The last joint of a robot's wrist is driven through the hollow middle of the joint before it. A thin shaft takes the motion from a belt pulley to a gearbox. Positions are from the shaft's inner end.

- From 0 to 13: the gearbox's slit clamp hub. Its bore is 7.97, with a flat 3.5 from the axis.
- From 82.5 to 87.5: a ball bearing of bore 8, bonded on, that a puller can remove.
- From 90 to 103: a toothed pulley of bore 8 with an M4 set screw. A cover closes the space 1.5 mm beyond.
- Between hub and bearing the shaft passes a bore of 13 at its narrowest.
- Torque 0.6 N m peak, at up to 4,100 rpm, in both directions.
- Twist between gearbox and pulley below 0.2°.
- 600 a year.

Bearing and pulley have bores of 8 mm and the hub 7.97, so the shaft is one plain diameter from end to end, ground to 7.97. It fits the slit hub and leaves a film's room for the compound under the bearing. A stepped shaft would save nothing.

At 0.6 N m the shear stress is about 6 MPa, and the 77 mm between hub and pulley twist by 0.08°. The size is set by the neighbours, with strength to spare. 42CrMo4 bar grinds well and resists the bite of the set screw.

Each end has a flat, 13 long and 3.5 from the axis. The inner one matches the hub's bore, so the drive does not rest on clamping alone. The outer one gives the set screw a face to stand on, and keeps its burr below the round, so the pulley and bearing still pull off. The length is 103, and both ends have 0.4 chamfers.

The part in FreeCAD (millimetres):

```python
"""Pivot shaft. Takes the drive of axis 6 through axis 5; a flat at each end."""

import FreeCAD as App
import Part
from FreeCAD import Vector

SLIDE = 0.03  # a ground or bonded shaft is this much under its bore

WHEEL_6 = (1, 68)  # module, teeth
PINION_6 = (1, 26)
PULLEY_TEETH = 44
PULLEY_5_TEETH = 52
PULLEY_W = 13
BELTS = ((396, PULLEY_5_TEETH, 132.5), (600, PULLEY_TEETH, 146.5))  # length, teeth of the driven pulley, y of the middle
PIVOT_D = 8
GEARBOX_Y = WHEEL_6[0] * WHEEL_6[1] / 2 + PINION_6[0] * PINION_6[1] / 2

PIVOT = (GEARBOX_Y + 3, BELTS[1][2] + PULLEY_W / 2)
PIVOT_FLAT, PIVOT_FLATS, PIVOT_CHAMFER = 3.5, 13, 0.4

long = PIVOT[1] - PIVOT[0]
shaft = Part.makeCylinder((PIVOT_D - SLIDE) / 2, long)
shaft = shaft.makeChamfer(PIVOT_CHAMFER, [e for e in shaft.Edges if isinstance(e.Curve, Part.Circle)])
flats = [Part.makeBox(5 - PIVOT_FLAT, 10, PIVOT_FLATS, Vector(PIVOT_FLAT, -5, z)) for z in (0, long - PIVOT_FLATS)]
for flat in flats:
    shaft = shaft.cut(flat)

result = shaft
Part.show(result)
```
